Each crawler track of a 9,050 kg seabed vehicle runs round a beam with two upright sides, 200 mm apart. This is one side. Lengths are from the track's middle, positive toward the drive; heights are from the ground.

- Six lower rollers: axle ends of 34 mm at height 180, from −890 to 1,060 in steps of 390. They push up.
- Two upper rollers: the same axle ends at −950 and 250, heights about 485 and 550. They push down.
- All rollers must come out with their axles, without spreading the sides.
- Idler: a 40 mm axle at about −1,540, height 240, that moves 30 outward and 50 inward.
- A hollow spine, 120 high, centred at height 335, joins the sides from −990 to 1,130.
- Skid turns push the idler sideways. Two lengthwise ribs, 640 long, 70 deep and 10 thick, are welded to the outside of each side to take this: one from −1,575 at height 185, one from −1,450 at height 335.
- The side next to the vehicle also has the final drive's plate and two outriggers, at −600 and 600, welded to its outside.
- A track adjuster between the sides, at height 240, pushes the idler outward. It is reached through the side at −1,170.
- Three anodes on each side, at −250, 0 and 250, height 250: each on two M10 bolts, 100 apart.
- The backs of the track's shoes pass at height 55.
- Worst load: half the vehicle on one roller, 22 kN on each side.
- Mud and sea water.

Eight are needed a year.

Everything this side seats lies in one plane, so it is a flat profile: 10 mm S355, laser-cut with all its slots, then welded to the spine. Sideways it is weak, as the idler sits 550 mm beyond the spine. There 3 kN, a thirtieth of the vehicle's weight, would bend the bare plate beside its 130 mm hole with 3,000 × 370/(187 × 10²/6) = 356 MPa, which is its yield. So the two ribs must be welded on before the track is used. Eight a year need no tooling.

The roller seats are open slots 34.2 mm wide. The lower ones open downward and the upper ones upward, so each load presses its axle into the closed end, and a roller comes out once its fastenings are off. The worst axle load bears with 22,000/(34 × 10) = 65 MPa.

The idler's axle runs in a closed slot, 40.4 mm wide with 80 mm between its end centres, which gives the 30 and 50 mm of travel.

The outline follows the parts it holds: 45 mm round the roller axles, 65 at the idler's end, and a hollow between the upper rollers. The lower edge stays at height 135, 80 mm over the shoes. A 130 mm hole lies behind the idler, and pairs of M10 threads take anodes.

CAD program (build123d, mm):

```python
"""Track side, drawn lying flat: the sketch's x is the length from the track's middle (y in the names), and its y the height from the ground (z in the names)."""

from math import acos, atan2, cos, degrees, dist, pi, radians, sin
from build123d import *

BUSH = (40, 50, 40)  # bore, outside, length
AXLE_STUB = 34
PAD_HOLES = [(-50, 0), (50, 0)]
LINK_PITCH = 140
LINK_R = 30
TRACK_LINKS = 54
TRACK_TEETH = 14
SHOE = (1000, 134, 55)
DRIVE_Y, IDLER_R, CREST = 1500, 155, (-950, 480, 100)
BEAM_T = 10
SPINE_Y = (-990, 1130)
ROLLER_D = 130
LOWER_ROLLERS, UPPER_ROLLERS = [-890 + 390 * i for i in range(6)], (-950, 250)
ANODES_AT = [(y, 250) for y in (-250, 0, 250)]
CUTTER_TEETH = 9
NOSE_TEETH = 11


def polar(r, angle, centre=(0, 0)):
    return centre[0] + r * cos(radians(angle)), centre[1] + r * sin(radians(angle))


def wraps(circles):
    """Where a band laid anticlockwise round circles (x, y, r) meets each, and its sweep there. A negative r is hollow."""
    leave = [degrees(atan2(b[1] - a[1], b[0] - a[0]) - acos((a[2] - b[2]) / dist(a[:2], b[:2])))
             for a, b in zip(circles, circles[1:] + circles[:1])]
    return [(c, leave[i - 1], (leave[i] - leave[i - 1]) % 360 - 360 * (c[2] < 0)) for i, c in enumerate(circles)]


def root(f, low, high):
    """Where the rising function f passes zero."""
    for _ in range(36):
        middle = (low + high) / 2
        low, high = (middle, high) if f(middle) < 0 else (low, middle)
    return low


def chain_pins(wheels, links):
    """The pins of a chain laid round pitch circles, and by how much it falls short of closing."""
    path = [polar(c[2], start + sweep * k / 90, c) for c, start, sweep in wraps(wheels) for k in range(91)]
    path = path[90:] + path + path[:92]
    pins, k, behind = [path[0]], 1, path[0]
    while len(pins) <= links:
        while dist(path[k], pins[-1]) < LINK_PITCH:
            behind, k = path[k], k + 1
        on = lambda t: tuple(a + t * (b - a) for a, b in zip(behind, path[k]))
        behind = on(root(lambda t: dist(on(t), pins[-1]) - LINK_PITCH, 0, 1))
        pins.append(behind)
    return pins[:-1], pins[0][0] - pins[-1][0]


def off_chain(point, pins):
    """The distance from a point inside a chain to its pitch line."""
    return min(((b[0] - a[0]) * (point[1] - a[1]) - (b[1] - a[1]) * (point[0] - a[0])) / LINK_PITCH
               for a, b in zip(pins, pins[1:] + pins[:1]))


def pitch_radius(teeth):
    return LINK_PITCH / 2 / sin(pi / teeth)


PITCH_Z = SHOE[2] + LINK_R
DRIVE_R, CUTTER_R, NOSE_R = (pitch_radius(n) for n in (TRACK_TEETH, CUTTER_TEETH, NOSE_TEETH))
DRIVE_Z, IDLER_Z, ROLLER_Z = PITCH_Z + DRIVE_R, PITCH_Z + IDLER_R, PITCH_Z + LINK_R + ROLLER_D / 2


def track_wheels(idler):
    return [(-idler, IDLER_Z, IDLER_R), (DRIVE_Y, DRIVE_Z, DRIVE_R), CREST]


IDLER_Y = -root(lambda y: chain_pins(track_wheels(y), TRACK_LINKS)[1], 1450, 1600)
TRACK_PINS = chain_pins(track_wheels(-IDLER_Y), TRACK_LINKS)[0]
CARRY_AT = [(y, root(lambda z: LINK_R + ROLLER_D / 2 - off_chain((y, z), TRACK_PINS), 400, 700)) for y in UPPER_ROLLERS]
ROLLERS_AT = [(y, ROLLER_Z) for y in LOWER_ROLLERS] + CARRY_AT


def band(*circles):
    """The face inside a band round circles (x, y, r); a circle of no radius is a corner."""
    arcs = wraps(list(circles))
    with BuildLine() as edge:
        for (c, start, sweep), (after, meet, _) in zip(arcs, arcs[1:] + arcs[:1]):
            if c[2]:
                ThreePointArc(*(polar(c[2], start + sweep * k / 2, c) for k in range(3)))
            Line(polar(c[2], meet, c), polar(after[2], meet, after))
    return Face(edge.wire())


def holes(d, points=((0, 0),)):
    """Round holes in the sketch that is open."""
    with Locations(*points):
        Circle(d / 2, mode=Mode.SUBTRACT)


front, rear = CARRY_AT
with BuildPart() as side:
    with BuildSketch():
        add(band((IDLER_Y - 30, IDLER_Z, 65), (-1150, ROLLER_Z, 45), (SPINE_Y[1] - 30, ROLLER_Z, 45), (SPINE_Y[1] - 15, 410, 30),
                 (520, 640, -200), (*rear, 45), (-20, 640, -200), (-720, 640, -200), (*front, 45)))
        with Locations((IDLER_Y + 10, IDLER_Z)):
            SlotCenterToCenter(80, BUSH[0] + 0.4, mode=Mode.SUBTRACT)
        with Locations(*((y, z + (30 if (y, z) in CARRY_AT else -30)) for y, z in ROLLERS_AT)):  # each load presses its axle into the slot's end
            SlotCenterToCenter(60, AXLE_STUB + 0.2, 90, mode=Mode.SUBTRACT)
        holes(130, [(-1170, IDLER_Z + 20)])
        holes(10, [(y + u, z) for y, z in ANODES_AT for u, _ in PAD_HOLES])
    extrude(amount=BEAM_T / 2, both=True)

result = side.part
```
